- Keeps totes off one side rail of a roller conveyor that is 1,000 mm long.
- Datum: lane centre, level with the roller tops; x toward the rail, y along the lane, z up.
- Rail: its wall stands at x = 378, and a 6 mm round leads up to a flat top at z = 20, from x = 384 to 405, ending at y = ±495 and cut back to x = 392 by a 22 mm wide slot over each roller. It has 5.5 mm holes at x = 397, y = ±120 and ±395, reached from below.
- Side cover: its underside is at z = 23, from x = 378 outward, and it closes round the rail's ends.
- Sensors look across the lane through windows from z = 0 to 7.
- Totes are up to 600 mm wide and may run 30 mm off centre without touching.
- Load: 100 N sideways from a skewed tote.
- Rubbing contact, indoors. 100 a year.

Only 3 mm is free between rail and cover, so the guide is a thin angle. Its 2 mm top flange lies on the rail and leaves 1 mm under the cover.

The upright face stands at x = 354. A 600 mm tote then has 54 mm each side, and the rail's edge is 24 mm behind the face. The face ends at z = 7, level with the top of the sensors' windows. A skewed tote's 100 N, some 14 mm from the bend and spread over 100 mm, gives about 21 MPa.

Aluminium 5052 in one bend is stiff enough and will not rust where totes rub the coating away. Four 4 mm holes take press-in studs that point down through the rail, so no screw head stands up under the cover. Beyond y = ±495 the flange is notched back to the lane's wall, where the cover closes round the rail.

The part in OpenSCAD (millimetres):

```openscad
// Guide. A thin angle that overhangs the lane. The roller tops lie at z = 667 here.

$fn = 96;

SEAM = 0.3;
BOX_L = 1000;
BOX_TOP = 692;
SKIN_T = 2;
SKIN_R = 2;
// half widths between the walls and between the guides
LANE = 378;
GUIDE_X = 354;
GUIDE_LOW = 674;
RAIL_END = 495;
RAIL_OUT = 405;
RAIL_TOP = 687;
GUIDE_HOLES = [-395, -120, 120, 395];
GUIDE_STUD_X = 397;
SIDES = [1, -1];
eps = 0.01;

// A box between two values on each axis.
module block(x, y, z) {
    translate([min(x), min(y), min(z)])
        cube([abs(x[1] - x[0]), abs(y[1] - y[0]), abs(z[1] - z[0])]);
}

function arc(centre, r, from, to, steps = $fn / 4) =
    [for (k = [0 : steps])
        let (a = from + (to - from) * k / steps)
        centre + r * [cos(a), sin(a)]];

// The section of the bent sheet, with x across the lane and y up.
module folded() {
    outer = SKIN_R + SKIN_T;
    bend = [GUIDE_X + outer, RAIL_TOP - SKIN_R];
    polygon(concat(
        [[RAIL_OUT, RAIL_TOP + SKIN_T]],
        arc(bend, outer, 90, 180),
        [[GUIDE_X, GUIDE_LOW], [GUIDE_X + SKIN_T, GUIDE_LOW]],
        arc(bend, SKIN_R, 180, 90),
        [[RAIL_OUT, RAIL_TOP]]
    ));
}

module guide() {
    difference() {
        rotate([90, 0, 0])
            linear_extrude(height = BOX_L, center = true)
                folded();

        for (e = SIDES)
            block([LANE - SEAM, RAIL_OUT + eps], [e * RAIL_END, e * BOX_L], [RAIL_TOP - eps, BOX_TOP]);

        // for self-clinching studs
        for (y = GUIDE_HOLES)
            translate([GUIDE_STUD_X, y, RAIL_TOP - eps])
                cylinder(d = 4, h = SKIN_T + 2 * eps);
    }
}

guide();
```
